In a robot's wrist, a gear unit must be closed at the back to hold its grease, and its input shaft needs a second bearing there. Take the gear's back face, 70 mm across, as the datum. A motor's flat side lies only 1.3 mm behind it. In front, inside a cup of 31.8 mm bore, a 10 x 19 x 5 mm bearing must sit between 1.4 and 6.4 mm from the datum. A spring pushes that bearing toward the motor with 35 N. The part is centred in a 70 mm bore of the wrist casting, and clamped between gear and casting by six M3 screws on a 64 mm circle, at 60, 90, 120, 240, 270 and 300°, and an O-ring in the gear's face seals on it. Quantity: 3,000 a year.

There is 1.3 mm for a wall, so the disc is 1 mm thick and must not bow into the motor. In steel, 35 N at the middle bends it by less than 0.1 mm, even reckoned as a disc freely supported on the screw circle, and 0.3 mm is free. Aluminium would bend three times as far and use up that gap. I take C45.

The bearing doesn't fit behind the face, so a boss 25 mm across reaches 6.4 mm forward into the gear's cup, with a 3 mm wall round the seat. The seat is 18.99 mm, a light press for the outer ring. Behind it a 16 mm recess, 1 mm deep, keeps the turning inner ring off the floor, where 1.4 mm of steel remains.

The part is turned, the six 3.4 mm holes are drilled in a jig, and blackening adds almost nothing to the thickness.

The part in CadQuery (millimetres):

```python
"""Reducer back cover. z runs toward the motor, and the datum, the gear's back face, is at z = 18."""

import math
import cadquery as cq


def ring_of(diameter, count):
    """The points of a bolt circle."""
    turns = [math.radians(360 * k / count) for k in range(count)]
    return [(diameter / 2 * math.cos(t), diameter / 2 * math.sin(t)) for t in turns]


SLIP = 0.04  # play of a pilot, off the shaft
BEARING_TIGHT = 0.01  # a k5 journal, or an M7 seat in steel; bearings that have both are of clearance C3
CLEARANCE = 3.4
FLAT_14_OD, FLAT_14_PCD, FLAT_14_LENGTH, FLAT_14_WAVE = 70, 64, 18, 6
WAVE_START = 4.5
BACK_COVER = 1  # closes the reducer of axis 5 toward the last motor
BEARING_6800_OD, BEARING_6800_WIDTH = 19, 5

outer_holes = [p for p in ring_of(FLAT_14_PCD, 12) if abs(p[1]) > 25]  # the last motor lies between the two groups

WASHER_ROOM = 0.6
WAVE_SHIM = (10, 16, 0.5)  # DIN 988
TAIL_START = WAVE_START + FLAT_14_WAVE + WAVE_SHIM[2] + WASHER_ROOM  # the bearing in the back cover

# Lies between the reducer of axis 5 and the wrist body; its boss reaches into the flexspline with the input shaft's second bearing.
seat, back = (BEARING_6800_OD - BEARING_TIGHT) / 2, FLAT_14_LENGTH
rim = (FLAT_14_OD - SLIP) / 2

cover = (
    cq.Workplane("XY", origin=(0, 0, back))
    .circle(rim)
    .extrude(BACK_COVER)
    .faces(">Z")
    .edges()
    .chamfer(0.3)
)

tail = cq.Workplane("XY", origin=(0, 0, TAIL_START))
boss = tail.circle(seat + 3).extrude(back - TAIL_START)
bearing_seat = tail.circle(seat).extrude(BEARING_6800_WIDTH)
relief = tail.circle(seat - 1.5).extrude(BEARING_6800_WIDTH + 1)

result = (
    cover.union(boss)
    .cut(bearing_seat)
    .cut(relief)
    .faces("<Z")
    .edges()
    .chamfer(0.3)
)

# screw holes
result = (
    result.faces(">Z")
    .workplane(origin=(0, 0, 0))
    .pushPoints(outer_holes)
    .hole(CLEARANCE)
)
```
